The two blades of a drone's propeller swing on upright pivots that stand on a hub bar. Held only from below, the pivots would bend, so this part ties their upper ends together. Positions are from the rotor's axis.

- Pivots: M6 screws at 35.5 mm to each side, each inside a sleeve whose end face this part sits on. Both end faces are level.
- Centre: a 5.9 mm post on the motor shaft rises 3 mm above those faces and must centre the part.
- Two M4 screws at 13 mm to each side, on the same line, hold the propeller to the motor. Their heads are 7.6 mm across, and must go in and out with the propeller assembled.
- Pull: 2.1 kN a blade at full speed, about half of it at this level, outward on both sides.
- Low weight and good balance.
- 720 a year.

Both blades pull outward, so the part is a tie in plain tension with about 1.05 kN from pivot to pivot. A flat bar with round ends does that: 86 x 15 x 3 mm.

The weakest section is beside the two 8 mm holes, which pass the M4 screws' heads with 0.2 mm of room all round. There (15 - 8) x 3 = 21 mm² carry 50 MPa. That is low for 7075-T6, which matters because the load returns with every flight.

I mill it from plate, since hole positions decide the balance. The centre hole is reamed to 6 mm and fits over the 5.9 mm post. The pivot holes are 6.1 mm, close on the M6 screws, so the blades stay at equal radius. The 3 mm thickness ends level with the post.

The model, in build123d:

```python
"""Propeller strap."""

from build123d import *

SIDES = (1, -1)
SHAFT_POST_D = 6
BLADE_PIVOT = 35.5
HUB_SCREW_X = 13
PROP_STRAP_T = 3
PROP_STRAP_W = 15
STRAP_HOLE, STRAP_WAY = 6.1, 8  # for the blade screws, and the way for the hub screws
HUB_SCREWS = [(s * HUB_SCREW_X, 0) for s in SIDES]
BLADE_PIVOTS = [(s * BLADE_PIVOT, 0) for s in SIDES]

with BuildPart() as strap:
    with BuildSketch():
        SlotCenterToCenter(2 * BLADE_PIVOT, PROP_STRAP_W)
    extrude(amount=PROP_STRAP_T)
    Hole(SHAFT_POST_D / 2)
    with Locations(*BLADE_PIVOTS):
        Hole(STRAP_HOLE / 2)
    with Locations(*HUB_SCREWS):
        Hole(STRAP_WAY / 2)

result = strap.part
```
